- Holds the pin on which a robot's two eyelids turn at the outer corner of the eye. The same piece should serve left and right.
- Datum: pin centre, seen from the side; mm.
- Pin: 2 mm steel, 4 long, held by this piece alone.
- Mount: the flat face of a plastic upstand, with 2.2 mm screws 15 behind the pin, 12.5 and 20.5 below it.
- The lids' ears turn 0.2 inside the plane of that face. Outside it, the cheek skin leaves 1.2 near the pin, and 1.8 at the pin's end; at the screws over 4 is free for their heads.
- Load: 27 N on the pin with both lid drives stalled.
- The lids' gap to the eyeball is set at assembly, so the pin needs about 0.3 of adjustment each way.
- Indoors, under silicone skin. Two per head, 200 a year.

With 1.2 mm of room and a pin to hold firmly, plastic is out: it would be too thin both to grip the pin and to carry the load. I take 1 mm stainless sheet, which also needs no plating under the skin.

The shape is a bent arm. A nose 4.4 mm wide runs back from the pin to a knee 15 mm behind it and 5 mm lower, and a leg 6 mm wide goes down past both screws. If all 27 N act across the nose, it sees 27 x 15/3.2, about 125 MPa, which the steel carries without a set.

A laser cuts the outline. The pin's hole is drilled and reamed to 1.98 mm for a press fit, since a cut edge would not grip evenly. The screw holes are 2.8 mm, giving 0.3 mm each way for setting the lids. Friction alone would not hold that setting in a stall: 27 N fore or aft puts 27 x 20.5/8, about 69 N, on the upper screw, which at a friction of 0.2 takes 345 N of clamping. A 2.2 mm screw in plastic does not keep that, so the plate would turn in its holes and the pin shift by over 1 mm. I therefore have both holes filled with slow epoxy, just before the screws go in, as their heads cover the holes. The lids' gap is set while it is still wet; once hard, it bears 69 N on 2.2 x 1 mm, about 31 MPa, which it carries. The plate is flat, so turned over it fits the other eye.

CAD program (FreeCAD, mm):

```python
"""Pivot plate."""

import math

import FreeCAD as App
import Part
from FreeCAD import Vector

LID_PIN_D = 2
LID_PIN_PRESS = 0.02
PIVOT_PLATE_T, PIVOT_PLATE_NOSE, PIVOT_PLATE_W, PIVOT_PLATE_KNEE = 1, 4.4, 6, (15, -5)
PIVOT_PLATE_SCREWS, PIVOT_PLATE_HOLE = (-12.5, -20.5), 2.8  # y; the holes leave 0.3 each way to set the lids' gap, and epoxy round the screws then holds it


def pivot_plate_outline():
    """Seen from the side, about the pin."""
    knee, foot = Vector(*PIVOT_PLATE_KNEE, 0), Vector(PIVOT_PLATE_KNEE[0], PIVOT_PLATE_SCREWS[1], 0)
    nose_r, leg_r, fillet_r = PIVOT_PLATE_NOSE / 2, PIVOT_PLATE_W / 2, 3
    along = Vector(knee).normalize()
    across = Vector(-along.y, along.x, 0)
    side = Vector(leg_r, 0, 0)

    # the fillet inside the knee touches the arm's lower side and the leg's left side
    x = knee.x - leg_r - fillet_r
    centre = Vector(x, (x * along.y - nose_r - fillet_r) / along.x, 0)
    fillet_start = centre + across * fillet_r
    fillet_mid = centre + (across + Vector(1, 0, 0)).normalize() * fillet_r
    fillet_end = centre + Vector(fillet_r, 0, 0)

    # the arm's upper side ends on the round of the knee
    nose_top, nose_bottom = across * nose_r, across * -nose_r
    knee_top = knee + nose_top - along * math.sqrt(leg_r**2 - nose_r**2)

    return Part.Wire([
        Part.Arc(nose_top, along * -nose_r, nose_bottom).toShape(),
        Part.LineSegment(nose_bottom, fillet_start).toShape(),
        Part.Arc(fillet_start, fillet_mid, fillet_end).toShape(),
        Part.LineSegment(fillet_end, foot - side).toShape(),
        Part.Arc(foot - side, foot - Vector(0, leg_r, 0), foot + side).toShape(),
        Part.LineSegment(foot + side, knee + side).toShape(),
        Part.Arc(knee + side, knee + Vector(0, leg_r, 0), knee_top).toShape(),
        Part.LineSegment(knee_top, nose_top).toShape(),
    ])


bottom = Vector(0, 0, -PIVOT_PLATE_T / 2)
plate = Part.Face(pivot_plate_outline()).translated(bottom).extrude(Vector(0, 0, PIVOT_PLATE_T))
plate = plate.cut(Part.makeCylinder((LID_PIN_D - LID_PIN_PRESS) / 2, PIVOT_PLATE_T, bottom))
for y in PIVOT_PLATE_SCREWS:
    plate = plate.cut(Part.makeCylinder(PIVOT_PLATE_HOLE / 2, PIVOT_PLATE_T, bottom + Vector(PIVOT_PLATE_KNEE[0], y, 0)))

result = plate
Part.show(result)
```
